I need the metering wheel for one row of a rice seeder that flies at 4 m/s. It must deliver from 4.5 to 12 g/s at no more than 90 r/min, with at most 250 mm between drops on the ground. Rice weighs about 0.58 g/cm³ in bulk.

The wheel turns in a chamber 44 mm long; take its middle as the datum. A brush wipes at 30.2 mm from the axis, and a seed floor follows at 30.5 mm. On one side a stepper's 5 mm shaft, 4.5 mm over its flat, reaches to 3 mm from the middle. On the other side a bearing of 5 mm bore, 5 mm wide, begins 23 mm from the middle; its inner ring is 8.5 mm across. Torque is up to 0.4 N m. Damp and dusty, 140 a year.

Brush and floor set the diameter at 60 mm, and the chamber sets the length at 43 mm, with 0.5 mm free at each end.

Pockets 12 mm wide and 4.5 mm deep, twenty to a ring with 1.6 mm ribs between, hold about 0.38 cm³ or 0.22 g. Two rings give 8.9 g a turn, so the range takes 30 to 81 r/min. The rings are offset by half a pocket. At the lowest rate a pocket then empties every 0.2 m, where one ring of pockets twice as wide would leave 0.4 m.

The motor drives through a flatted bore with 0.2 mm of play. This bore ends 2 mm from the middle, 1 mm beyond the shaft's tip. If it ended at the tip, it would leave no room endways: a shaft a few tenths too long would press the wheel against the bearing and make it bind. At the other end an 8 mm boss reaches the bearing, and a bore takes a bonded 5 mm steel pin as axle.

Inside, five 2 mm webs join hub and rim and save weight. Sintered PA12, built with the axis upright, resists wear and needs no supports under the pockets.

The model, in CadQuery:

```python
"""Meter wheel. Two rings of pockets, half a pocket apart. A turn gives 8.9 g: at 4 m/s, 30 r/min sows 45 kg a hectare, a pocket every 0.2 m."""

import math

import cadquery as cq

BOND = 0.2
LEAD_IN = 0.5  # chamfer at the mouth of the motor's bore
METER_HALF = 22
METER_PAD = 5
WHEEL_D, WHEEL_HALF, WHEEL_WALL = 60, METER_HALF - 0.5, 2
POCKETS, POCKET_W, POCKET_DEPTH, POCKET_RIB, POCKET_LAND = 20, 12, 4.5, 1.6, 6  # a pocket holds 0.22 g, or eight grains
NEMA_SHAFT = 5
NEMA_SHAFT_L = 24
TIP_ROOM = 1  # endways, between the shaft's tip and the end of its bore
BEARING_625 = (5, 16, 5, 8.5)


def section(y):
    """The plane across the wheel at y; it extrudes towards -y."""
    return cq.Workplane("XZ", origin=(0, y, 0))


def vent(inner, outer, middle, span, spoke, radius):
    """The window between two spokes."""

    def corner(r, side):
        a = side * (math.radians(span / 2) - math.asin(spoke / 2 / r))
        return r * math.cos(a), r * math.sin(a)

    return (
        section(0)
        .moveTo(*corner(inner, -1))
        .lineTo(*corner(outer, -1))
        .threePointArc((outer, 0), corner(outer, 1))
        .lineTo(*corner(inner, 1))
        .threePointArc((inner, 0), corner(inner, -1))
        .close()
        .extrude(WHEEL_HALF, both=True)
        .edges("|Y")
        .fillet(radius)
        .rotate((0, 0, 0), (0, 1, 0), middle)
    )


METER_BEARING_Y = -METER_HALF - 1
AXLE_L, AXLE_Y = 20, METER_BEARING_Y - BEARING_625[2]
NEMA_TIP = METER_HALF + METER_PAD - NEMA_SHAFT_L


def flatted_shaft(start, end, play=0):
    """The 5 mm shaft of a NEMA 17 motor, 4.5 over its flat."""
    radius, flat = (NEMA_SHAFT + play) / 2, 2 + play / 2
    half = math.sqrt(radius**2 - flat**2)
    return (
        section(end)
        .moveTo(-half, flat)
        .threePointArc((0, -radius), (half, flat))
        .close()
        .extrude(end - start)
    )


r, core = WHEEL_D / 2, WHEEL_D / 2 - POCKET_DEPTH
wheel = section(0).circle(r).extrude(WHEEL_HALF, both=True)

for ring, start in enumerate((-POCKET_LAND / 2 - POCKET_W, POCKET_LAND / 2)):
    ribs = (
        section(start + POCKET_W)
        .polarArray(r, ring * 180 / POCKETS, 360, POCKETS)
        .rect(2 * POCKET_DEPTH + 2, POCKET_RIB)
        .extrude(POCKET_W)
    )
    pockets = section(start + POCKET_W).circle(r + 1).circle(core).extrude(POCKET_W).cut(ribs)
    wheel = wheel.cut(pockets)

for middle in range(0, 360, 72):
    wheel = wheel.cut(vent(6, core - WHEEL_WALL, middle, 72, WHEEL_WALL, 2))

boss = section(-WHEEL_HALF).circle(8 / 2).extrude(-WHEEL_HALF - METER_BEARING_Y)
axle_bore = (
    section(AXLE_Y + AXLE_L)
    .circle((BEARING_625[0] + BOND) / 2)
    .extrude(AXLE_Y + AXLE_L - METER_BEARING_Y)
)
mouth = (NEMA_SHAFT + BOND) / 2
lead_in = (
    cq.Workplane("XY")
    .polyline([
        (0, WHEEL_HALF),
        (mouth + LEAD_IN, WHEEL_HALF),
        (mouth, WHEEL_HALF - LEAD_IN),
        (0, WHEEL_HALF - LEAD_IN),
    ])
    .close()
    .revolve(360, (0, 0, 0), (0, 1, 0))
)

result = (
    wheel.union(boss)
    .cut(axle_bore)
    .cut(flatted_shaft(NEMA_TIP - TIP_ROOM, WHEEL_HALF, BOND))
    .cut(lead_in)
)
```
